Dust from plated screws must be kept out of a sliding spline, and the spline needs a film of oil over a million cycles. The shaft has 18 involute teeth of module 0.8 at 25°, 15.7 mm over the tips and 12.7 mm at the root; it slides 200 mm at 300 mm/s and turns at up to 740 rpm. The wiper lives in a groove 21.5 mm across and 3.2 mm wide, centred on the shaft, and is put in through a 17 mm opening. One is fitted per drive, 300 a year, plus spares.

A plain ring would touch only the tooth tips and let dust travel in along the gaps. The wiper therefore has a toothed hole that follows the shaft's flanks and reaches down to the root. The hole is 15.6 mm at the tips and 12.6 mm at the root, both 0.1 mm under the shaft, for a light grip. Felt teeth that ended at 13.1 mm would stand 0.2 mm clear of the root, and fine dust could still creep in along all 18 gaps.

Felt suits this: it holds oil, wipes softly, and folds to pass the 17 mm opening. A moulded rubber lip with 18 teeth would need a tool and would hold no oil. I cut it from sheet by laser, the splined hole first while the sheet still holds the piece steady.

The teeth make the wiper turn with the shaft, so it must be free in its groove. At 21 mm across and 3 mm thick it has 0.25 mm all round and 0.2 mm along the axis.

The model, in FreeCAD:

```python
"""Spline wiper. Oiled felt that fills the spline's gaps down to the root, and turns with the shaft."""

from math import acos, cos, pi, radians, sin, tan
import FreeCAD as App
import Part
from FreeCAD import Vector

SPLINE_MODULE, SPLINE_TEETH, SPLINE_ANGLE, SPLINE_SHIFT, SPLINE_PLAY = 0.8, 18, 25, 0.2, 0.12
SPLINE_D = 15.7
SPLINE_ROOT = 12.7
SPLINE_BORE = 13.5
WIPER_D = 21
WIPER_T = 3
WIPER_GRIP = 0.1


def polar(radius, angle):
    return Vector(radius * cos(angle), radius * sin(angle), 0)


def half_tooth(radius, module, teeth, angle, shift=0, thinning=0):
    """Half the angle that an involute tooth takes up at a radius."""
    pressure = radians(angle)
    there = acos(min(module * teeth / 2 * cos(pressure) / radius, 1))
    return (pi / 2 + 2 * shift * tan(pressure) - thinning / module) / teeth + tan(pressure) - pressure - tan(there) + there


def spline_outline(flank, teeth):
    """The outline of a splined hole with a groove on +x; flank lists radii and the groove's half angle there."""
    tooth = [(r, -t) for r, t in flank] + flank[::-1]
    return [polar(r, t + 2 * pi * k / teeth) for k in range(teeth) for r, t in tooth]


WIPER_HOLE = spline_outline([(d / 2, half_tooth(d / 2, SPLINE_MODULE, SPLINE_TEETH, SPLINE_ANGLE, SPLINE_SHIFT, SPLINE_PLAY))
                             for d in (SPLINE_ROOT - WIPER_GRIP, SPLINE_BORE - 0.4, SPLINE_D - WIPER_GRIP)], SPLINE_TEETH)

hole = Part.Face(Part.makePolygon(WIPER_HOLE + WIPER_HOLE[:1])).extrude(Vector(0, 0, WIPER_T))
wiper = Part.makeCylinder(WIPER_D / 2, WIPER_T).cut(hole)

result = wiper
Part.show(result)
```
